- This is the top half of a drone's left outer wing panel, 680 mm long, bonded to the lower half on the chord plane.
- Datum: leading edge at the inboard end; x aft, y outboard, z above the chord plane.
- Aerofoil, fixed: chord 226 at the root, 198 at y 230, 163 at y 430, then a rounded tip. The crest is 7.8% of the chord high.
- Joining tube: 18 mm, at x 73, z 4.8, ending at y 170.
- Aileron hinge: from (171, 18) to (115, 540), 2.4 above the chord plane inboard and 1.4 outboard. The aileron fills the space behind it. Its 3 mm rod turns in three eyes, glued to the wing 131, 262 and 393 along, and at its outer end in a hole between the two halves.
- Latch on the root rib: x 84 to 104, out to y 58, reached from above.
- Tail of the root rib: from x 143 back it takes the skin's place, flush, out to the aileron's inboard end.
- Aileron servo: 30 × 25 × 10 mm, lying 30 to 60 ahead of the hinge and 30 to 55 along it. Its cover is held from below by two 2.2 mm tapping screws, 54 ahead and 21 along, and 48 ahead and 60 along.
- Lift on the panel: about 18 N in level flight. Sun and rain.
- Yearly need: 300.

At 300 a year for a large, smooth, thin shell, a mould costs less labour than lay-up. PA6 at 1.5 mm is tough enough for handling, and it is painted.

The skin needs help to keep its curve. Four chordwise ribs reach down to the chord plane, where they meet the lower half. The inner two are cut out as saddles for the 18 mm tube. Where the tube ends, a spanwise rib on the same line takes over, from 3 mm beyond it almost to the tip.

The ribs are 1.0 mm at their free edge. With 0.7° of draft they reach about 1.4 mm at the skin where it is deepest. That is close to the wall's thickness, so sink marks may show there.

A wall closes the bay ahead of the aileron. Two short ribs hold the servo from above, and two 5 mm bosses with 1.7 mm holes take the cover's screws. The holes are 12 mm deep. 8 mm would do for the screws, but above that the bosses would be solid for another 5 to 6 mm and over three times as thick as the wall, so they would sink more than the ribs. At 12 mm only 1 to 2 mm of solid boss is left under the skin; any mark that still shows is filled before painting. A window leaves the latch flush and within reach.

CAD program (build123d, mm):

```python
"""Outer upper skin left. The brief's datum lies at x 377, y -720, z 0, and outboard is -y. It is drawn as the right skin, with y positive, and mirrored at the end."""

import math
from bisect import bisect
from functools import cache
from build123d import *

CUT = Mode.SUBTRACT
BOND = 0.1  # glue line
SEAM = 0.3  # gap between modules
DRAFT = math.tan(math.radians(0.7))
ROOT, PANEL_JOINT, TIP = 72, 720, 1400
INNER_ROWS = [(ROOT, 377, 641), (PANEL_JOINT, 377, 603)]
OUTER_ROWS = [INNER_ROWS[-1], (950, 378, 576), (1150, 382, 545), (1280, 399, 520), (1350, 425, 507), (1385, 454, 501), (TIP, 481, 497)]
WING_UPPER = 0.078
WING_LOWER = 0.036
TRAILING_LAND = 0.5  # of each skin
WING_WALL = 1.5
SPAR_X = 450
SURFACE_LINK = 36
SURFACE_SERVO = (30, 10, 25, 6)
SPAR_Z = 4.8
JOINER_D = 18
OUTER_JOINER = (610, 890)
OUTER_RIBS = (820, 880, 1050, 1180)
RIB = 1
INNER_GATES, OUTER_GATES = ({side: (x + 3 * side, y, 0) for side in (1, -1)} for x, y in ((509, 390), (460, 1044)))  # of the upper and the lower skin
LOOM_X = 412
LATCH_X = (461, 481)
LATCH_Y = (700, 778)
STRIP_X = 520  # the outer root rib shows from here back
AILERON_HINGE, AILERON_LIP, AILERON_COVE = ((548, 738, 2.4), (492, 1260, 1.4)), -4.4, -7.6
AILERON_SPAN = math.dist(*AILERON_HINGE)
AILERON_SERVO_Y = 30
HATCH = (-64, -23, 16, 65)
HATCH_SCREWS = [(-54, 21), (-48, 60)]


def bar(x0, x1, y0, y1, z0, z1):
    low = (min(x0, x1), min(y0, y1), min(z0, z1))
    return Solid.make_box(abs(x1 - x0), abs(y1 - y0), abs(z1 - z0), Plane(low))


def rod(d, a, b, d_end=None):
    """A cylinder or cone from point a to point b."""
    run = Vector(b) - Vector(a)
    plane = Plane(a, z_dir=run)
    return Solid.make_cone(d / 2, d_end / 2, run.length, plane) if d_end else Solid.make_cylinder(d / 2, run.length, plane)


def prism(axis, points, a, b, radius=0):
    """A polygon drawn along "x" (points are y, z), "y" (x, z) or "z" (x, y), from a to b."""
    k = "xyz".index(axis)
    face = Face(Wire.make_polygon([(*p[:k], a, *p[k:]) for p in points]))
    if radius:
        face = face.fillet_2d(radius, face.vertices())
    return Solid.extrude(face, [(b - a) * (i == k) for i in range(3)])


def corners(u0, u1, v0, v1):
    return [(u0, v0), (u1, v0), (u1, v1), (u0, v1)]


def drafted(axis, u0, u1, v0, v1, a, b, slope=DRAFT):
    """A rib: that rectangle at a, growing by its draft on the way to b."""
    k, g = "xyz".index(axis), slope * abs(b - a)
    tip, foot = ([(*p[:k], at, *p[k:]) for p in corners(u0 - grow, u1 + grow, v0 - grow, v1 + grow)] for at, grow in ((a, 0), (b, g)))
    flanks = [(tip[i - 1], tip[i], foot[i], foot[i - 1]) for i in range(4)]
    return Solid(Shell([Face(Wire.make_polygon(points)) for points in (tip, foot, *flanks)]))


def row_at(rows, s):
    """The row at station s, on curves that pass through the given rows and never overshoot them."""
    rates = [[(v - u) / (b[0] - a[0]) for u, v in zip(a, b)] for a, b in zip(rows, rows[1:])]
    slopes = [rates[0], *([2 * p * q / (p + q) if p * q > 0 else 0 for p, q in zip(a, b)] for a, b in zip(rates, rates[1:])), rates[-1]]
    k = min(max(bisect([r[0] for r in rows], s) - 1, 0), len(rows) - 2)
    h = rows[k + 1][0] - rows[k][0]
    t = (s - rows[k][0]) / h
    return [(1 + 2 * t) * (1 - t) ** 2 * a + t * (1 - t) ** 2 * h * p + t * t * (3 - 2 * t) * b + t * t * (t - 1) * h * q
            for a, b, p, q in zip(rows[k], rows[k + 1], slopes[k], slopes[k + 1])]


def stations(rows, a, b, step):
    """Stations from a to b: the rows' own, and more where those lie over a step apart."""
    given = [a, *(r[0] for r in rows if a + 2 < r[0] < b - 2), b]
    return [p + (q - p) * i / n for p, q in zip(given, given[1:]) for n in [math.ceil((q - p) / step)] for i in range(n)] + [b]


def foil_height(x, le, te, high, wall=0.0):
    """Height of one face of a four-digit aerofoil over its chord line; with a wall, of the room under it."""
    if wall:
        turns = [k * math.pi / 60 for k in range(-30, 31)]
        return min(foil_height(x + wall * math.sin(t), le, te, high) - wall * math.cos(t) for t in turns)
    u = max(x - le, 0) / (te - le)
    return 10 * high * (0.2969 * u ** 0.5 - 0.126 * u - 0.3516 * u ** 2 + 0.2843 * u ** 3 - 0.1036 * u ** 4) + TRAILING_LAND * u


def foil_points(le, te, high, wall, start, end):
    return [(x := start + (end - start) * (k / 14) ** 2, foil_height(x, le, te, high, wall)) for k in range(15)]


def outline(curves, place, extra=()):
    """A closed section: splines through each list of points, joined by straight lines by way of the extra points."""
    lists = [[Vector(place(*p)) for p in points] for points in curves]
    edges = [Edge.make_spline(points, parameters=list(range(len(points)))) for points in lists]
    ends = [lists[-1][-1], *(Vector(place(*p)) for p in extra), lists[0][0]]
    pairs = [(a[-1], b[0]) for a, b in zip(lists, lists[1:])] + list(zip(ends, ends[1:]))
    return Wire(edges + [Edge.make_line(a, b) for a, b in pairs if (a - b).length > 1e-6])


def half_foil(le, te, high, wall, place):
    """The section of one skin down to the chord line; as a room, it reaches past that line."""
    if not wall:
        return outline([foil_points(le, te, high, 0, le, te)], place, [(te, 0)])
    points = foil_points(le, te, high, wall, le + wall, te)
    points[0] = (le + wall, points[0][1] - 0.3)
    return outline([points], place, [(te, -3), (le + wall, -3)])


def panel_half(rows, ys, share, side, wall=0.0):
    """The upper (side 1) or lower half of a panel through the stations ys."""
    edges = [row_at(rows, abs(y))[1:] for y in ys]
    return Solid.make_loft([half_foil(le, te, share * (te - le), wall, lambda x, h: (x, y, side * h)) for y, (le, te) in zip(ys, edges)], len(ys) == 2)


def frame(origin, z, x):
    return Plane(origin, x_dir=x, z_dir=z).location


def spot(place, *point):
    """Where a point of a placed frame lies."""
    return (place * Pos(*point)).position


def hinge_frame(a, b):
    """Y along the hinge from a to b, X aft."""
    along = (Vector(b) - Vector(a)).normalized()
    aft = along.cross(Vector(0, 0, 1))
    return frame(a, aft.cross(along), aft)


AILERON_FRAME = hinge_frame(*AILERON_HINGE)
AILERON_BAY = hinge_frame(*[(x, y, 0) for x, y, _ in AILERON_HINGE])


def shell(outside, room, openings, drilled=(), tongues=()):
    with BuildPart() as part:
        add(outside)
        add(room, mode=CUT)
        if tongues:
            add(tongues)
        for opening in [*openings, *drilled]:
            add(opening, mode=CUT)
    return part.part


def spanwise(d, x, z, y0, y1, d_end=None):
    return rod(d, (x, y0, z), (x, y1, z), d_end)


def surface_servo_room():
    """Round a surface servo, in its own frame."""
    length, wide, high, output = SURFACE_SERVO
    return bar(output - length - BOND, output + BOND, -wide / 2 - BOND, wide / 2 + BOND, -high - 1, 1)


def wing_rib(y, x_end, side, tube=0):
    """A chordwise rib of one skin, with its saddle for a tube and a notch that only the inner panel's loom needs; no cable reaches the ribs of this one."""
    rib = drafted("z", 370, x_end, y - RIB / 2, y + RIB / 2, 0, side * 24)
    cuts = [spanwise(tube + BOND, SPAR_X, SPAR_Z, y - 2, y + 2)] if tube else []
    if tube and side > 0:
        cuts += [drafted("z", SPAR_X - tube / 2 - 0.1, SPAR_X + tube / 2 + 0.1, y - 2, y + 2, SPAR_Z + 0.8, -1), drafted("z", LOOM_X - 10, LOOM_X + 8, y - 2, y + 2, 9, -1, 0.1)]
    return rib.cut(*cuts) if cuts else rib


def gate_post(gate, side):
    x, y, z = gate
    return rod(3, gate, (x, y, z + side * 24), 3.5)


def latch_window(y0, y1):
    return bar(LATCH_X[0] - SEAM, LATCH_X[1] + SEAM, y0 - SEAM, y1 + SEAM, 9, 22)


def bay_point(x, y):
    return tuple(spot(AILERON_BAY, x, y, 0))[:2]


def strip_outline(gap):
    """The tail of the outer root rib, which lies flush between the skins and the aileron."""
    edge = bay_point(STRIP_X - AILERON_HINGE[0][0], -0.5)
    return [(STRIP_X + gap, PANEL_JOINT - 2), (STRIP_X + gap, edge[1] - gap), bay_point(70, -0.5 - gap), (bay_point(70, 0)[0], PANEL_JOINT - 2)]


AILERON_SERVO = frame((-SURFACE_LINK, AILERON_SERVO_Y, 0), (0, -1, 0), (1, 0, 0))


def servo_saddles(side):
    room = AILERON_FRAME * AILERON_SERVO * surface_servo_room()
    return [AILERON_BAY * drafted("z", -62.5, -24, y, y + RIB, 0, side * 16) - room for y in (AILERON_SERVO_Y + 8, AILERON_SERVO_Y + 21)]


def hatch(gap):
    x0, x1, y0, y1 = HATCH
    return AILERON_BAY * prism("z", corners(x0 + gap, x1 - gap, y0 + gap, y1 - gap), -12, 1, 3)


@cache
def outer_skin_form(side):
    share, root = WING_UPPER if side > 0 else WING_LOWER, PANEL_JOINT + SEAM / 2
    hinge_x = lambda y: row_at([(b, a) for a, b, _ in AILERON_HINGE], y)[1]
    ribs = [wing_rib(y, hinge_x(y) + AILERON_COVE - 0.5, side, JOINER_D * (y < OUTER_JOINER[1])) for y in OUTER_RIBS]
    ribs += [drafted("z", SPAR_X - RIB / 2, SPAR_X + RIB / 2, OUTER_JOINER[1] + 3, 1340, 0, side * 20), gate_post(OUTER_GATES[side], side)]
    bay = lambda *box: AILERON_BAY * drafted("z", *box, 0, side * 16)
    ribs += [bay(AILERON_COVE - RIB, AILERON_COVE, 1, AILERON_SPAN + 2)]
    if side > 0:
        ribs += servo_saddles(side) + [AILERON_BAY * (rod(5, (x, y, 0), (x, y, 18), 5.4) - rod(1.7, (x, y, -1), (x, y, 12))) for x, y in HATCH_SCREWS]  # deeper than the screws need, against sink marks
    eye = AILERON_BAY * drafted("z", -1.6, 1.6, AILERON_SPAN - 2, AILERON_SPAN + 9, AILERON_HINGE[1][2], -1) + AILERON_FRAME * spanwise(3.3, 0, 0, AILERON_SPAN - 2, AILERON_SPAN + 9)
    ribs += [bay(AILERON_COVE - 0.5, 12, AILERON_SPAN + 1, AILERON_SPAN + 3.5) - eye]
    room = panel_half(OUTER_ROWS, stations(OUTER_ROWS, root, 1384, 60), share, side, WING_WALL).cut(*ribs)
    inboard, edge, _, back = strip_outline(0)
    notch = [inboard, edge, bay_point(AILERON_LIP, -0.5), bay_point(AILERON_LIP, AILERON_SPAN + 0.5), bay_point(70, AILERON_SPAN + 0.5), back]
    outside = panel_half(OUTER_ROWS, stations(OUTER_ROWS, root, TIP, 60), share, side)
    return outside, room, [prism("z", notch, -side, side * 16), latch_window(*LATCH_Y) if side > 0 else hatch(0)]


def make_outer_upper_skin_right():
    return shell(*outer_skin_form(1))


part = make_outer_upper_skin_right()

result = part.mirror(Plane.XZ)
```
